A sprung wheel arm on a transport robot turns on a 12 mm shoulder screw held at both ends; this part holds the outboard end. From the screw's axis, the underside of a 4 mm steel base plate, which may be slotted, is 76 mm up. The rear face of a 20 mm square frame tube is 40 mm ahead, its top level with that underside. The wheel, 150 mm across, runs in the same plane as this part: its axle lies 100 mm behind the screw and 25 mm above it, and swings 6 degrees up and 4 down. A second support stands 94 mm inboard, and both holes must line up. Expect 600 N in any direction across the screw and 200 N along it. Production is 400 a year.

The wheel settles the outline. The rear edge rises straight, 15 mm behind the screw, which leaves 10 mm to the tyre with the arm level and about 7 mm at full bump. Ahead, the plate widens to meet the frame tube, so it is welded on two sides: 55 mm along the base plate and 20 mm down the tube.

Sideways load governs the thickness. 200 N at 76 mm gives 15 N m at the root, and 6 mm of S235 over 55 mm keeps that to 46 MPa.

The blank is laser-cut. A tab 20 mm long finds a slot in the base plate and places the lug for welding; at 3 mm high it stays below the plate's top. Welding would pull a finished hole out of line, so the hole is only piloted at first. Both supports are drilled together to 12.1 mm afterwards. Chamfers of 0.5 mm lead the screw in.

CAD program (FreeCAD, mm):

```python
"""Outer lug. Its rear edge is cut back for the tyre.

The origin is on the screw's axis, midway through the plate; x points ahead and y up.
Constants in _Y count ahead from the wheel's axle with the arm level, those in _Z up from the floor.
"""

import FreeCAD as App
import Part
from FreeCAD import Vector

SIDES = (1, -1)  # the plate's two faces
LEAD_IN = 0.5
TUBE = 20
CASTER_H, CASTER_PLATE_T, BASE_T = 100, 6, 4
LOW_Z = CASTER_H + CASTER_PLATE_T + TUBE / 2
BASE_Z = LOW_Z + TUBE / 2
CROSS_Y = 150
PIVOT_Y = 100
PIVOT_Z = 50
LUG_T = 6
LUG_HOLE = 12.1
LUG_R = 15
LUG_TAB = 20
LUG_TAB_Y = 115

flare = 0

back, top = CROSS_Y - TUBE / 2 - PIVOT_Y, BASE_Z - PIVOT_Z
tab_x, tab_top = LUG_TAB_Y - PIVOT_Y, top + BASE_T - 1
z = -LUG_T / 2

outline = Part.makePolygon([
    Vector(LUG_R, 0, z),
    Vector(back, top - TUBE, z),
    Vector(back, top, z),
    Vector(tab_x + LUG_TAB / 2, top, z),
    Vector(tab_x + LUG_TAB / 2, tab_top, z),
    Vector(tab_x - LUG_TAB / 2, tab_top, z),
    Vector(tab_x - LUG_TAB / 2, top, z),
    Vector(-LUG_R - flare, top, z),
    Vector(-LUG_R, 0, z),
])
arc = Part.Arc(Vector(-LUG_R, 0, z), Vector(0, -LUG_R, z), Vector(LUG_R, 0, z)).toShape()
plate = Part.Face(Part.Wire(outline.Edges + [arc])).extrude(Vector(0, 0, LUG_T))

plate = plate.cut(Part.makeCylinder(LUG_HOLE / 2, LUG_T, Vector(0, 0, z)))
for way in SIDES:
    plate = plate.cut(Part.makeCone(LUG_HOLE / 2 + LEAD_IN, LUG_HOLE / 2, LEAD_IN,
                                    Vector(0, 0, way * LUG_T / 2), Vector(0, 0, -way)))

result = plate
Part.show(result)
```
